The gardener turns this top part of a sprinkler nozzle by hand to set the watered arc from nothing to a full circle; when the head sinks, it must also cover a soft ring of Ø22.4 to Ø24 mm and carry a foot's load onto it. Heights from the nozzle's lower face: the fixed housing, Ø19 mm, has a Ø10.4 mm throat whose seat slopes up at 40° from 11.2 mm to 11.9 mm at Ø12.2 mm, then at 21° with a trough up to 0.9 mm deep round 345° of it, and the whole face climbs 0.7 mm anticlockwise in one turn, ending in a step. A lug in the throat, 40° long and from Ø6.2 mm outwards, starts 290° after the step with its underside at 9.6 mm. An M4 × 0.7 screw on the axis stands still, its slotted tip at 20.7 mm or up to 2.1 mm lower, within reach of a screwdriver; a fixed nut ends at 7.7 mm, and its four webs rise outwards to 8.5 mm at Ø11.8 mm. Water pushes up with some 25 N; 500,000 a year.

The underside copies the housing's spiral, and the part climbs the screw by the same 0.7 mm a turn. So the 40° faces stay shut except between the two steps, where the slot opens. Beyond Ø12.2 mm the underside slopes at 25° and stands clear of the housing, which frees the water.

It is moulded in acetal and tapped with the spirals clamped together, which puts thread and spiral in step. The 2.5 mm of formed thread grips the screw with about 0.07 N m and holds the setting. Above it the bore opens to Ø4.1 mm, then to a well for the screwdriver.

The steps stop it at zero. At full circle an arm on the stem, which began 0.1 mm under the housing's lug, has risen 0.7 mm and meets it end on. That contact is only 0.6 × 2.0 = 1.2 mm², and the housing's ABS lug crushes at about 0.2 N m, a limit of the fine lead. The arm needs a slide in the mould.

The rim is Ø24 mm, with 72 teeth for the fingers, and covers the soft ring. The crown is cored to avoid sink marks.

CAD program (FreeCAD, mm):

```python
"""Deflector. Origin on the axis, at the nozzle's lower face. Its spiral cone is the turning half of the arc valve; it climbs on the screw."""

from math import ceil, cos, radians, sin, tan
import FreeCAD as App
import Part
from FreeCAD import Vector

LEAN = 0.1  # draft of the short faces, over their height
PLAY = 0.2  # a side, between mouldings that slide
ROOT = 0.5  # radius of inside corners
SCREW_D, LEAD = 4, 0.7  # M4 on the throttle screw; its pitch is the lead of the spirals too
NOZZLE_R = 9.5
BAND_R = 9.7
TOOTH_DEPTH = 0.45
SEAM_Z = 13.5
RIM_R, RIM_Z, RIM_T, RIM_TEETH, RIM_CHAMFER = 12, 18.5, 2, 72, 0.5
CROWN_R, CROWN_T, CROWN_H = 7, 1, 1
ORIFICE_R, LAND_R, CONE_R, THROAT_TOP, LAND_ANGLE, SPRAY_ANGLE = 5.2, 6.1, 4.6, 10.2, 40, 25  # slot of 17 mm2 at full circle
ARM_TURN = 290
ARM_SPAN = 40
ARM_TOP = 9.5
ARM_TIP_T = 0.8
ARM_GAP = 0.1
NUT_TOP = 7.7
STEM_R, WELL_R, WELL_Z, HUB_R, POCKET_Z = 2.9, 2.3, 14, 3.4, 15  # stem, screwdriver well and coring of the deflector
STEM_THREAD_L = 2.5
STEM_GUIDE_D = 4.1
STEM_Z = NUT_TOP + PLAY
STEM_THREAD_TOP = STEM_Z + STEM_THREAD_L
AXIS = Vector(0, 0, 1)


def outline(*points):
    """A closed outline through (radius, height) points."""
    return Part.makePolygon([Vector(r, 0, z) for r, z in points + points[:1]])


def rounded(radius, corners, *points):
    """A closed outline through (radius, height) points, with fillets at the corners of the given indices."""
    path = [Vector(r, 0, z) for r, z in points]
    ends, arcs = [], {}
    for k, corner in enumerate(path):
        if k not in corners:
            ends.append((corner, corner))
            continue
        back = (path[k - 1] - corner).normalize()
        ahead = (path[(k + 1) % len(path)] - corner).normalize()
        half_angle = back.getAngle(ahead) / 2
        first = corner + back * (radius / tan(half_angle))
        last = corner + ahead * (radius / tan(half_angle))
        middle = corner + (back + ahead).normalize() * (radius / sin(half_angle) - radius)
        arcs[k] = Part.Arc(first, middle, last).toShape()
        ends.append((first, last))
    edges = []
    for k in range(len(path)):
        edges.append(Part.LineSegment(ends[k - 1][1], ends[k][0]).toShape())
        if k in arcs:
            edges.append(arcs[k])
    return Part.Wire(edges)


def revolved(wire):
    """The solid of an outline turned round the axis."""
    return Part.Face(wire).revolve(Vector(0, 0, 0), AXIS, 360)


def serrated(radius, count):
    """The corners of a grip with flat-topped teeth."""
    corners = [(radius, -0.2), (radius, 0.2), (radius - TOOTH_DEPTH, 0.42), (radius - TOOTH_DEPTH, 0.58)]
    polar = [(r, radians((k + part) * 360 / count)) for k in range(count) for r, part in corners]
    return [(r * cos(a), r * sin(a)) for r, a in polar]


def spiral(*points, turn=360, start=0, lead=LEAD):
    """A section carried round the axis from the angle start, rising by one lead a turn; in half turns."""
    count, parts = ceil(turn / 180), []
    rise = lead * turn / count / 360
    for k in range(count):
        helix = Part.Wire(Part.makeHelix(lead, rise, points[0][0]))
        part = helix.makePipeShell([outline(*points)], True, True)
        part = part.rotated(Vector(0, 0, 0), AXIS, start + k * turn / count)
        parts.append(part.translated(Vector(0, 0, k * rise)))
    return parts


def cone(r):
    """The point of the spray cone at radius r, where the spiral starts. It is steeper over the land that seals."""
    drop = (NOZZLE_R - max(r, LAND_R)) * tan(radians(SPRAY_ANGLE)) + max(LAND_R - r, 0) * tan(radians(LAND_ANGLE))
    return r, SEAM_Z - drop


top, pocket_r, screw_r, guide_r, under = RIM_Z + RIM_T, CROWN_R - CROWN_T, SCREW_D / 2, STEM_GUIDE_D / 2, cone(CONE_R)[1]
crown, arm_r, arm_top = top + CROWN_H, ORIFICE_R - ARM_GAP, ARM_TOP - LEAD * ARM_SPAN / 360

deflector = revolved(outline((0, THROAT_TOP), (NOZZLE_R - LEAN, THROAT_TOP), (NOZZLE_R + 0.05, RIM_Z), (0, RIM_Z)))
for half in spiral((WELL_R, under), cone(CONE_R), cone(LAND_R), cone(BAND_R), (BAND_R, THROAT_TOP - 1), (WELL_R, THROAT_TOP - 1)):
    deflector = deflector.cut(half)

stem = revolved(outline((0, STEM_Z), (STEM_R, STEM_Z), (STEM_R + LEAN, WELL_Z), (0, WELL_Z)))
deflector = deflector.fuse(stem)
for arm in spiral(
    (WELL_R + 0.3, STEM_Z), (arm_r, arm_top - ARM_TIP_T), (arm_r, arm_top), (WELL_R + 0.3, arm_top),
    turn=ARM_SPAN, start=ARM_TURN - ARM_SPAN,
):
    deflector = deflector.fuse(arm)

teeth = [Vector(x, y, RIM_Z) for x, y in serrated(RIM_R, RIM_TEETH)]
rim = Part.Face(Part.makePolygon(teeth + teeth[:1])).extrude(Vector(0, 0, RIM_T))
rim_chamfer = revolved(outline(
    (RIM_R - RIM_CHAMFER, top), (RIM_R + RIM_CHAMFER, top), (RIM_R + RIM_CHAMFER, top - 2 * RIM_CHAMFER)
))
deflector = deflector.fuse(rim).cut(rim_chamfer)

crown_section = rounded(0.3, [2], (0, top), (CROWN_R, top), (CROWN_R - LEAN, crown), (0, crown))
deflector = deflector.fuse(revolved(crown_section))

pocket_section = rounded(
    ROOT, [1, 2],
    (HUB_R, crown), (HUB_R + LEAN, POCKET_Z - 0.5), (pocket_r - LEAN, POCKET_Z), (pocket_r, crown)
)
deflector = deflector.cut(revolved(pocket_section))

well = revolved(outline(
    (0, STEM_Z), (screw_r, STEM_Z), (screw_r, STEM_THREAD_TOP), (guide_r, STEM_THREAD_TOP), (guide_r, WELL_Z),
    (WELL_R - LEAN, WELL_Z + 0.5), (WELL_R, crown), (0, crown)
))
result = deflector.cut(well).removeSplitter()
Part.show(result)
```
